A motor's angle is read by a chip that faces the end of its shaft. Please design the piece that puts the magnet there.

Zero is the shoulder at the shaft's end. Behind it stands a plain steel stub, 3.02 mm in diameter and 2.3 mm long. The magnet is a disc, 6 mm across and 2.5 thick, magnetised across its diameter. The sensor's face is about 6 mm from the shoulder and wants about 1 mm of air. Up to 3.5 mm from the shoulder, the fixed housing round the shaft has a bore of 9.6 mm.

Speed reaches 4,480 rpm, and loads are negligible. The piece mustn't disturb the magnet's field or slip on the shaft, since either would spoil the reading. 1,500 a year.

A steel cup would short-circuit part of the field, so this is brass, which is non-magnetic and cuts freely.

The magnet's far face should lie 5 mm from the shoulder. The holder takes the stub in a hole 2.5 mm long, then opens into a cup for the 2.5 mm magnet. The stub ends 0.2 mm short of the cup's floor, so it can't push the magnet off its seat. The cup is 2 mm deep, and the magnet stands 0.5 mm out toward the chip.

The 3.00 mm hole presses on the 3.02 mm stub and needs no screw or key. The cup is 6.05 mm wide, with room for glue. An outside of 8 mm leaves almost 1 mm of wall round the magnet and 0.8 mm to the housing.

Cup and hole are cut from bar in one chucking, so the magnet runs true with the shaft.

CAD program (FreeCAD, mm):

```python
"""Magnet holder."""

import FreeCAD as App
import Part
from FreeCAD import Vector

LEAD_IN = 0.3
EDGE = 0.15
GLUE = 0.05
STUB_D = 3
HOLDER_D, HOLDER_GRIP, HOLDER_CUP = 8, 2.5, 2
SENSOR_MAGNET_D = 6
HOLDER_L = HOLDER_GRIP + HOLDER_CUP
MAGNET_HOLDER = (
    [(HOLDER_D, 0, EDGE), (HOLDER_D, HOLDER_L, EDGE)],
    [(STUB_D, 0, EDGE), (STUB_D, HOLDER_GRIP), (SENSOR_MAGNET_D + GLUE, HOLDER_GRIP), (SENSOR_MAGNET_D + GLUE, HOLDER_L, LEAD_IN)])


def chamfered(outline):
    """Outside and inside as points (radius, z), with the chamfers cut."""
    outside, inside = outline
    loop = outside + inside[::-1]
    spots = [Vector(corner[0] / 2, 0, corner[1]) for corner in loop]
    sides = [], []
    for k, (corner, spot) in enumerate(zip(loop, spots)):
        neighbours = spots[k - 1], spots[(k + 1) % len(loop)]
        cut = [spot + (other - spot).normalize() * corner[2] for other in neighbours] if corner[2:] else [spot]
        sides[k >= len(outside)].extend((p.x, p.z) for p in cut)
    return sides[0], sides[1][::-1]


def half_section(outline):
    outside, inside = chamfered(outline)
    points = [Vector(r, 0, z) for r, z in outside + inside[::-1]]
    return Part.Face(Part.makePolygon(points + points[:1]))


outline = MAGNET_HOLDER

piece = half_section(outline).revolve(Vector(0, 0, 0), Vector(0, 0, 1), 360)

result = piece
Part.show(result)
```
